Plush for the left rear quarter of a walking toy's trunk. Datum: the rear hip's axis where it crosses the trunk's middle plane.
- Hip: a 16 mm boss stands out to 33.5 mm. The leg outside it is about 50 mm wide, reaches 18 mm above the axis and swings ±11.5°; the cloth must not drag on it. A 32 mm cloth ring is sewn round the boss.
- Front leg: as wide and with the same swing, its hip 100 mm ahead; it reaches 28 mm above the axis.
- Leash: a 3 mm cord leaves the back 63 mm ahead and 13 mm to the left.
- Tail: a staff 8 mm wide and 4 mm high comes out on the middle plane, 21 mm above the axis, swinging ±20° about a pivot 16 mm behind it.
- Belly: a plate 42 mm wide, with battery door, switch and charging socket, must stay open; its face is 34 mm below the axis.
- Sewn to the front panel 70 mm ahead, and to its right-hand partner along the back.
- Glued to the lower half of the hard shell inside, whose side lies 31 mm out at the hip.
- 100,000 a year.

The leg decides the shape. The panel is drawn in round the hip to a hollow whose floor lies 32 mm out. The hollow has a 27 mm radius at the top, 2 mm clear of the thigh, and widens downward and outward where the swing grows. Its mouth is flared so that the cloth turns no sharp edge. The floor lies against the shell's side, and the glue there keeps the stretched cloth from springing out toward the leg. The front leg has such a hollow too, which runs about 8 mm into this panel's front edge.

A 16.5 mm hole lets the hip boss through, and a 5 mm hole passes the leash. The tail needs a slot, because its staff sweeps sideways: 27 mm wide and 5.2 mm high in all. The seam on the middle plane runs through it, so this panel carries one half as a notch.

Underneath, the cloth simply stops level with the belly plate's face, which leaves door, switch and socket free.

It is plush about 1 mm thick, cut on a steel-rule die with all its openings and then stretched to shape.

The model, in CadQuery:

```python
"""Left flank panel. The toy, a panda cub, faces -y; its left side is +x.
The origin is on the floor, midway between front and rear hips; the brief's datum lies at (0, 50, 85)."""

import math
import cadquery as cq

HIP_Z, HIP_Y = 85, 50                       # height of the hips above the floor; half the distance between front and rear hips
TAIL_Z = 106
CLOTH = 1                                   # backing and pile of 500 g/m2 plush as one sheet
TRUNK_ROWS = [(y, -w, w, low, top, (2.8, 2.4), HIP_Z) for y, w, low, top in (
    (-96, 43, 50, 118), (-42, 46, 49, 120), (-22, 47, 48, 128), (2, 48, 47, 135), (28, 46, 47, 136), (91, 42, 49, 132))]
TRUNK_ENDS = dict(start=(28, "dome"), end=(35, "dome"))
BAND_SEAM = -20
BELLY_Z = 51
HIP_FLOOR, HIP_R, HIP_FLARE = 32, 27, 8                     # the hollows in which the legs swing
HIP_MOUTH = (20, 15, 4, 10)                                 # so far out they are so much wider, and lie so much nearer the ends and higher
SHOULDER_Z, THIGH_Z = 113, 103                              # where the legs end
LEASH_AT = (13, -13)
LEASH_D = 3
HIP_BOSS_D = 16
STAFF_T = 4
ALONG_Y = cq.Plane(origin=(0, 0, 0), xDir=(0, 1, 0), normal=(0, 0, 1))
FAR = 400


def cross_section(x, y0, y1, z0, z1, n, mid):
    """The outline across X at x: y0 to y1 wide at height mid, z0 to z1 high. n, (above, below): 2 an ellipse, 3 full."""
    y, half, edges = (y0 + y1) / 2, (y1 - y0) / 2, []
    for high, power in zip((z1 - mid, z0 - mid), n):
        turns = [k * math.pi / 400 for k in range(401)]
        rise = [abs(math.sin(t)) ** (2 / power) if 0 < k < 400 else 0 for k, t in enumerate(turns)]
        fine = [cq.Vector(x, y + half * math.copysign(abs(math.cos(t)) ** (2 / power), math.cos(t)), mid + high * r)
                for t, r in zip(turns, rise)]
        run = [0]
        for a, b in zip(fine, fine[1:]):
            run.append(run[-1] + (b - a).Length)
        points = [fine[0]]
        for k in range(1, 12):
            s = run[-1] * k / 12
            i = sum(r <= s for r in run) - 1
            points.append(fine[i] + (fine[i + 1] - fine[i]) * ((s - run[i]) / (run[i + 1] - run[i])))
        points.append(fine[-1])
        ways = [cq.Vector(0, 0, way * high).normalized() * (run[-1] / 12) for way in (1, -1)]
        edges.append(cq.Edge.makeSpline(points, tangents=ways, parameters=list(range(13)), scale=False))
    return cq.Wire.assembleEdges(edges)


def rounded(row, depth, how):
    """Rows that close an end over depth: as a "dome", or "flat" with an edge of that radius."""
    x, y0, y1, z0, z1, n, mid = row
    y, out = (y0 + y1) / 2, []
    for f in (0.12, 0.2, 0.3, 0.4, 0.5, 0.6, 0.7, 0.8, 0.87, 0.93, 0.97, 0.99, 1):
        size, edge = (f, 0) if how == "dome" else (1, abs(depth) * (1 - f))
        out.append((x + depth * (1 - math.sqrt(1 - f * f)), y + (y0 - y) * size + edge, y + (y1 - y) * size - edge,
                    mid + (z0 - mid) * size + edge, mid + (z1 - mid) * size - edge, n, mid))
    return out


def even(rows, count=40):
    """Rows at even steps, on curves that pass through the given ones and never overshoot them."""
    flat = [(*r[:5], *r[5], r[6]) for r in rows]
    steps = [math.hypot(b[0] - a[0], max(abs(v - u) for u, v in zip(a[1:5], b[1:5]))) for a, b in zip(flat, flat[1:])]
    rates = [[(v - u) / h for u, v in zip(a, b)] for a, b, h in zip(flat, flat[1:], steps)]
    slopes = [rates[0], *([2 * p * q / (p + q) if p * q > 0 else 0 for p, q in zip(a, b)] for a, b in zip(rates, rates[1:])), rates[-1]]
    out = []
    for i in range(count):
        s, k = i * sum(steps) / (count - 1), 0
        while k < len(steps) - 1 and s > steps[k]:
            s, k = s - steps[k], k + 1
        t, h = s / steps[k], steps[k]
        r = [(1 + 2 * t) * (1 - t) ** 2 * a + t * (1 - t) ** 2 * h * p + t * t * (3 - 2 * t) * b + t * t * (t - 1) * h * q
             for a, b, p, q in zip(flat[k], flat[k + 1], slopes[k], slopes[k + 1])]
        out.append((*r[:5], (r[5], r[6]), r[7]))
    return out


def body(rows, at, wall=0, start=None, end=None):
    """A smooth solid along the X of at, through rows (x, y0, y1, z0, z1, n, mid); with wall, the room inside it.
    start, end: (depth, "dome" or "flat") closes that end; None cuts it square."""
    if wall:
        near = [(rows[max(k - 1, 0)], rows[min(k + 1, len(rows) - 1)]) for k in range(len(rows))]
        rows = [(r[0], *(r[i] + wall * math.hypot(1, (b[i] - a[i]) / (b[0] - a[0])) * (1 if i % 2 else -1) for i in range(1, 5)), *r[5:])
                for r, (a, b) in zip(rows, near)]
    for way, how in ((1, start), (-1, end)):
        if how:
            first, *rest = rows[::way]
            rows = (rounded((first[0] + way * wall, *first[1:]), way * (how[0] - wall), how[1]) + rest)[::way]
    return cq.Solid.makeLoft([cross_section(*r).moved(cq.Location(at)) for r in even(rows)])


def zone(x=(-FAR, FAR), y=(-FAR, FAR), z=(-FAR, FAR)):
    """The block between these limits."""
    return cq.Workplane("XY").box(x[1] - x[0], y[1] - y[0], z[1] - z[0], centered=False).translate((x[0], y[0], z[0]))


def rod(d, start, way, length):
    return cq.Solid.makeCylinder(d / 2, length, cq.Vector(*start), cq.Vector(*way))


LEASH_HOLES = [(LEASH_D + 2, (*LEASH_AT, 138), (0, 0, -1), 16)]
HIP_HOLE = HIP_BOSS_D + 0.5
RUMP_SLOTS = [((27, STAFF_T + 1.2, 1), (0, 94, TAIL_Z), (0, -1, 0), 16)]


def hip_holes(y):
    return [(HIP_HOLE, (HIP_FLOOR + 2, y, HIP_Z), (-1, 0, 0), 8)]


def panel(skin, holes=(), slots=(), **limits):
    """The part of a skin between its seams, with its holes and slots."""
    cloth = cq.Workplane(obj=skin).intersect(zone(**limits))
    for hole in holes:
        cloth = cloth.cut(rod(*hole))
    for (width, height, radius), start, way, depth in slots:
        outline = cq.Sketch().rect(width, height).vertices().fillet(radius)
        slot = cq.Workplane(cq.Plane(start, (1, 0, 0), way)).placeSketch(outline).extrude(depth)
        cloth = cloth.cut(slot)
    return cloth


def hip_hollow(y, top, side, wall):
    """It opens outward, most toward the cub's ends and top, so that the cloth turns no sharp edge."""
    out, grow, along, up = HIP_MOUTH
    flare, end, outlines = math.radians(HIP_FLARE), math.copysign(1, y), []
    for f in (0, 1):
        r, middle, z = HIP_R + f * grow + 0.5 * wall, y + end * (f * along - 0.1 * wall), top + 2 - HIP_R + f * up - 0.15 * wall
        dy, dz = r * math.cos(flare), r * math.sin(flare)
        foot = dy + (z + dz - HIP_Z / 3) * math.tan(flare)
        outline = (
            cq.Workplane("YZ", origin=(side * (HIP_FLOOR - wall + f * out), 0, 0))
            .moveTo(middle - dy, z + dz)
            .threePointArc((middle, z + r), (middle + dy, z + dz))
            .lineTo(middle + foot, HIP_Z / 3)
            .lineTo(middle - foot, HIP_Z / 3)
            .close()
        )
        outlines.append(outline.val())
    return cq.Solid.makeLoft(outlines, True)


def trunk_form(wall=0):
    trunk = body(TRUNK_ROWS, ALONG_Y, wall, **TRUNK_ENDS)
    return trunk.cut(*(hip_hollow(y, top, side, wall) for y, top in ((-HIP_Y, SHOULDER_Z), (HIP_Y, THIGH_Z)) for side in (1, -1)))


def trunk_skin():
    return trunk_form().cut(trunk_form(CLOTH))


holes = LEASH_HOLES

result = panel(trunk_skin(), hip_holes(HIP_Y) + holes, RUMP_SLOTS, x=(0, FAR), y=(BAND_SEAM, FAR), z=(BELLY_Z, FAR))
```
